Wanted, 20,000 a year: the rear half of a hydraulic coupler's sliding core, which carries 100 L/min at 350 bar, with pulses to 465 bar, and vents the line when pushed 5 mm into its port. From its front face, which clamps a flange, it screws into an M30 x 1 thread that is open to 8.5 mm, takes a sealed 23.95 mm guide reaching 31.5 mm in and thinned to 23 mm beyond 18.6 mm, slides in a fixed nut's 33 mm bore, which widens to 35.4 mm over its last 3.3 mm, and rests against the nut's rear face at 28 mm. At rest a 41.5 mm port bore surrounds it to 51.6 mm, then a 25.4 mm bore, plain to 56 mm and recessed beyond, which must be sealed at rest and must leak after the push; the port leaves 62 mm of length when it is pushed in. Pressure must give almost no net thrust, a 16.5 mm return spring bears on the rear end, and the thread is tightened to 95 Nm from behind.

Pressure on the 25.4 mm tail is 507 mm² × 35 = 17.7 kN, which must be cancelled. I put a piston in the 41.5 mm bore and feed it through a 2 mm cross hole. With a 32.85 mm neck its ring is 505 mm², leaving 56 N. The hole's spot face cuts 0.4 mm into the piston, so oil enters even when it rests on the nut.

The body is turned from 42CrMo4 bar and zinc plated, with the neck ground for its seal. The front joint takes 21.0 kN in a 465 bar pulse, from pressure over the 24 mm bore. The weakest ring is the thread relief, 28.5 mm outside: 21.0 kN / 186 mm² = 113 MPa before stress concentration, so its corners are rounded 0.75 mm.

The passage doubles as a broached socket for a 14 mm key. The last 8 mm are opened to 17 mm for the return spring. The tail's groove holds an O-ring and a backup ring; 5 mm of travel takes it into the recesses.

CAD program (CadQuery, mm):

```python
"""Rear body."""

from math import cos, pi, radians, tan
import cadquery as cq

LENGTH = 101.8
EDGE = 0.3
LEAD_D, LEAD_L = 0.8, 1.1  # 20 degree lead-in for a seal
KEY_PLAY = 0.1  # a plated socket takes its ISO 2936 hexagon key
CARBIDE_POINT = 140
RELIEF_STROKE = 5
GLAND_DEPTH = 2.15
GLAND_W = 4.7
BACKUP_W = 1.4
TAIL_DEPTH = 1.7
TAIL_W = 2.7
BLOCK_BORE, ADAPTER_BORE, BLOCK_FIT = 41.5, 25.4, 0.1  # the manifold's bores, which squeeze the outer O-rings
LAND_D, TAIL_D = BLOCK_BORE - BLOCK_FIT, ADAPTER_BORE - BLOCK_FIT
LIP_D, LIP_W = 40.5, 1
BODY_AT = 1
SEAT_Z = 39
JOINT_THREAD, JOINT_PITCH = 30, 1  # M30 x 1 into the core's front half, tightened to 95 Nm
GUIDE_L = 36
GUIDE_D = 24
NOSE_L = 2
GUIDE_FLANGE_W = 2.5
NUT_AT, NUT_L = 34, 31.5
NECK_BORE, NECK_FIT, NECK_R, STEP_R = 33, 0.15, 1, 1  # the neck runs clear of the nut
NECK_D = NECK_BORE - NECK_FIT
SPIGOT_L, SPIGOT_RELIEF_R = 9, 0.75  # every pressure pulse pulls on the thread relief, so its corners are round
LAND_TO, STEP_D, STEP_FROM, STEP_TO = 35, 38.2, 37, 42.2
WAIST_D, WAIST_TO, TAIL_FROM, TAIL_END_L, TAIL_END_D = 24, 50.6, 51.4, 3.5, 24
WAIST_FROM = 47  # end of the cone behind the step
GALLERY_D, GALLERY_L, BODY_KEY = 21, 37.5, 14 + KEY_PLAY  # the passage ends in a key socket
RETURN_SEAT_D, RETURN_SEAT_L = 17, 8  # takes the manifold's return spring
BALANCE_D, NOTCH_D, NOTCH_DEPTH = 2, 4, 0.4  # the hole's spot face notches the piston, so oil passes the stop
GUIDE_AT = BODY_AT + SEAT_Z - NOSE_L
REAR_AT = BODY_AT + SEAT_Z + GUIDE_FLANGE_W
REAR_L = LENGTH - REAR_AT
GUIDE_SEAT_L = GUIDE_AT + GUIDE_L + 1 - REAR_AT
PISTON_Z = NUT_AT + NUT_L + RELIEF_STROKE - REAR_AT
BALANCE_Z, NOTCH_FLOOR_R = PISTON_Z + NOTCH_DEPTH - NOTCH_D / 2, NECK_D / 2 - NOTCH_DEPTH
PISTON_GLAND = (BLOCK_BORE - 2 * GLAND_DEPTH, PISTON_Z + LIP_W, GLAND_W)
TAIL_GLAND = (ADAPTER_BORE - 2 * TAIL_DEPTH, REAR_L - TAIL_END_L - BACKUP_W - TAIL_W, BACKUP_W + TAIL_W)
SPIGOT_RELIEF = (JOINT_THREAD - 1.5 * JOINT_PITCH, SPIGOT_L - 2 * JOINT_PITCH, 2 * JOINT_PITCH)


def point_length(d, angle):
    """Length of a drill's cone."""
    return d / 2 / tan(radians(angle / 2))


def half_section(outside, inside):
    """Sketches the metal between two outlines, with their chamfers and radii."""
    corners = outside + inside[::-1]
    points = [(d / 2, z) for d, z, *_ in corners]
    sketch = cq.Sketch().polygon(points + points[:1])
    for d, z, kind, size in (c for c in corners if len(c) == 4):
        corner = sketch.reset().vertices(cq.selectors.NearestToPointSelector((d / 2, z, 0)))
        sketch = corner.chamfer(size) if kind == "C" else corner.fillet(size)
    return sketch.reset()


def cut_groove(sketch, groove, from_d):
    """Takes a groove out of the sketch, from the diameter from_d down or up to its floor."""
    floor_d, z, width = groove
    centre = ((floor_d + from_d) / 4, z + width / 2)
    return sketch.push([centre]).rect(abs(floor_d - from_d) / 2, width, mode="s").reset()


REAR_NECK = [
    (JOINT_THREAD, 0, "C", 0.7 * JOINT_PITCH), (JOINT_THREAD, SPIGOT_L),
    (NECK_D - LEAD_D, SPIGOT_L), (NECK_D, SPIGOT_L + LEAD_L), (NECK_D, PISTON_Z, "R", NECK_R),
    (LIP_D, PISTON_Z, "C", EDGE), (LIP_D, PISTON_GLAND[1]), (LAND_D, PISTON_GLAND[1] + GLAND_W)]
REAR_TAIL = [
    (LAND_D, LAND_TO), (STEP_D, STEP_FROM), (STEP_D, STEP_TO, "R", STEP_R),
    (WAIST_D, WAIST_FROM), (WAIST_D, WAIST_TO), (TAIL_D, TAIL_FROM),
    (TAIL_D, REAR_L - TAIL_END_L + LIP_W / 2), (TAIL_END_D, REAR_L, "C", EDGE)]
REAR_BORE = [(GUIDE_D + LEAD_D, 0), (GUIDE_D, LEAD_L), (GUIDE_D, GUIDE_SEAT_L), (GALLERY_D, GUIDE_SEAT_L)]
# the key socket opens the web between the gallery and the spring seat
REAR_GALLERY = [(GALLERY_D, GALLERY_L), (0, GALLERY_L + point_length(GALLERY_D, CARBIDE_POINT))]
REAR_SEAT = [(0, REAR_L - RETURN_SEAT_L), (RETURN_SEAT_D, REAR_L - RETURN_SEAT_L), (RETURN_SEAT_D, REAR_L, "C", EDGE)]

section = half_section(REAR_NECK + REAR_TAIL, REAR_BORE + REAR_GALLERY + REAR_SEAT)
for groove in (PISTON_GLAND, TAIL_GLAND):
    section = cut_groove(section, groove, BLOCK_BORE)

# thread relief
relief_r, relief_z, relief_w = SPIGOT_RELIEF[0] / 2, SPIGOT_RELIEF[1], SPIGOT_RELIEF[2]
relief = cq.Wire.makePolygon(
    [
        cq.Vector(relief_r, relief_z, 0),
        cq.Vector(relief_r + NECK_D, relief_z, 0),
        cq.Vector(relief_r + NECK_D, relief_z + relief_w, 0),
        cq.Vector(relief_r, relief_z + relief_w, 0),
    ],
    close=True,
)
relief = relief.fillet2D(SPIGOT_RELIEF_R, relief.Vertices())
section = section.face(relief, mode="s").reset()

body = cq.Workplane("XZ").placeSketch(section).revolve(360, (0, 0, 0), (0, 1, 0))

# key socket
socket = cq.Workplane("XY").polygon(6, BODY_KEY / cos(pi / 6)).extrude(REAR_L)
body = body.cut(socket)

# balance hole
notch = (
    cq.Workplane("ZX", origin=(0, NOTCH_FLOOR_R, BALANCE_Z))
    .circle(NOTCH_D / 2)
    .extrude(LAND_D / 2 - NOTCH_FLOOR_R)
)
balance = cq.Workplane("ZX", origin=(0, 0, BALANCE_Z)).circle(BALANCE_D / 2).extrude(LAND_D / 2)
body = body.cut(notch).cut(balance)

result = body
```
